- Job: carry the top of a balancing robot's body from its floor, one at each side. The left one also carries a camera.
- Datum: u from the robot's middle plane, h above the floor's raised rim, v fore and aft from the rib's middle.
- Floor rim: begins at u 76; two M4 threads at u 82, v ±10.
- Top frame: underside at h 138, with a skirt outward of u 115 that hangs to h 120; two M4 screws come down at u 106, v ±10. At h 129, 13 forward of the rib's middle, the tip of a screw in the skirt reaches in to u 113.
- Camera (left only): back at u 98, middle at h 96, 122 long and 26 high; two M4 threads at v ±10, screwed from inside.
- Body shell: inner face at u 120 above h 43, sloping inward below by 45 in 100. Two M3 screws enter at h 57, v ±11.5.
- Electronics tray: its edge is at u 88, h 63 to 66.
- Load: 150 N down on the top screws, or 250 N up when the robot hangs from a line.
- Indoors; 40 a year.

The rib has to join floor, frame and shell, yet leave the camera its depth. I mill it from 6061 as one bent profile, 36 mm wide, so most of its shape comes from one side.

A 10 mm foot lies on the rim. Above it the web follows the shell and is about 8 mm thick where the shell's screws enter. Behind the camera it steps inward to a 6 mm wall between u 92 and 98, then returns to a 12.5 mm wide land for the frame's screws.

That wall is the weak place. Its middle lies 11 mm inside the top screws, and two 4.5 mm holes leave 27 mm of width. At 250 N the bending stress is 250 x 11 / (27 x 6² / 6) = 17 MPa, which 6061 bears easily.

All holes lie evenly about v = 0. The same part turned half round therefore fits the other side, and one program makes all forty.

CAD program (FreeCAD, mm):

```python
"""Side rib, drawn on the left, where it stands in the robot: x is u, y is v + 14, z is h + 499."""

import math

import FreeCAD as App
import Part
from FreeCAD import Vector

X = Vector(1, 0, 0)
Z = Vector(0, 0, 1)

PITCH = {2: 0.4, 2.5: 0.45, 3: 0.5, 4: 0.7, 5: 0.8, 6: 1, 8: 1.25, 12: 1.5}
CLEARANCE = {2: 2.4, 2.5: 2.9, 3: 3.4, 4: 4.5, 5: 5.5, 6: 6.6, 8: 9}
TORSO_HALF, CORNER_R, SHELL_T = 123, 26, 3
HEM_HALF = 78
HEM_Z = 442
CREASE_Z = 542
SHELL_TOP = 637
SEAM_Y = 14
SHELL_PLAY = 0.1
RIM_X = 76
RIM_TOP = 499
RIB_W = 36
RIB_FOOT = 509
RIB_INSET = 10.5
RIB_FOOT_SCREWS = [Vector(82, SEAM_Y + y, RIB_FOOT) for y in (-10, 10)]
RIB_TOP_SCREWS = [Vector(106, SEAM_Y + y, SHELL_TOP) for y in (-10, 10)]
CAMERA_Z = 595
CAMERA_H = 26
CAMERA_BACK = 98
CAMERA_WALL = 6
CAMERA_SCREWS = [Vector(CAMERA_BACK - CAMERA_WALL, SEAM_Y + y, CAMERA_Z) for y in (-10, 10)]
RIB_SCREWS = [Vector(TORSO_HALF, SEAM_Y + y, 556) for y in (-11.5, 11.5)]


def outline(y, *corners):
    """A polygon on the plane across y: corners (x, z) or (x, z, radius)."""
    points = [Vector(c[0], y, c[1]) for c in corners]
    bends = []
    for i, corner in enumerate(corners):
        point = points[i]
        if len(corner) == 2:
            bends.append([point])
            continue
        radius = corner[2]
        before = (points[i - 1] - point).normalize()
        after = (points[(i + 1) % len(points)] - point).normalize()
        half = before.getAngle(after) / 2
        length = radius / math.tan(half)
        middle = point + (before + after).normalize() * (radius / math.sin(half) - radius)
        bends.append([point + before * length, middle, point + after * length])
    edges = []
    for i, bend in enumerate(bends):
        edges.append(Part.LineSegment(bends[i - 1][-1], bend[0]).toShape())
        if len(bend) == 3:
            edges.append(Part.Arc(*bend).toShape())
    return Part.Face(Part.Wire(edges))


def drilled(points, out, d, depth):
    """Holes that enter at the points against out."""
    return [Part.makeCylinder(d / 2, depth, p, out * -1) for p in points]


def tapped(points, out, size, depth):
    """Blind: the tap drill goes two pitches further."""
    core = size - PITCH[size]
    return drilled(points, out, size, depth) + drilled(points, out, core, depth + 2 * PITCH[size])


def hem(z, top, low):
    """A size of the torso's tapered part at the height z."""
    return top + (low - top) * (CREASE_Z - z) / (CREASE_Z - HEM_Z)


# What the shells enclose, at the rib
gap = SHELL_T + SHELL_PLAY
lean = (TORSO_HALF - HEM_HALF) / (CREASE_Z - HEM_Z)
slant = math.hypot(1, lean)
side = TORSO_HALF - gap
side_foot = hem(RIM_TOP, TORSO_HALF, HEM_HALF) - gap * slant
crease = CREASE_Z + gap * (slant - 1) / lean

top, inner, back = TORSO_HALF - RIB_INSET, TORSO_HALF - 11, CAMERA_BACK - CAMERA_WALL
low, high = CAMERA_Z - CAMERA_H / 2 - 6, CAMERA_Z + CAMERA_H / 2 + 6
shoulder = low - 6 * (side - CAMERA_BACK) / (TORSO_HALF - CAMERA_BACK)

profile = outline(
    SEAM_Y - RIB_W / 2,
    (RIM_X, RIM_TOP), (side_foot, RIM_TOP), (side, crease, CORNER_R - gap), (side, shoulder),
    (CAMERA_BACK, low, 5), (CAMERA_BACK, high, 5), (top, high + 7), (top, SHELL_TOP), (100, SHELL_TOP),
    (back, high + 6, 5), (back, low - 5, 5), (inner, low - 11, 5), (inner, CREASE_Z, 12),
    (97, RIB_FOOT, 5), (RIM_X, RIB_FOOT),
)
rib = profile.extrude(Vector(0, RIB_W, 0))

drills = drilled(RIB_FOOT_SCREWS, Z, CLEARANCE[4], RIB_FOOT - RIM_TOP)
drills += tapped(RIB_TOP_SCREWS, Z, 4, 8.5)
drills += drilled(CAMERA_SCREWS, X * -1, CLEARANCE[4], CAMERA_WALL)
drills += drilled(RIB_SCREWS, X, 3, 11.5)  # tapped through
for drill in drills:
    rib = rib.cut(drill)

result = rib
Part.show(result)
```
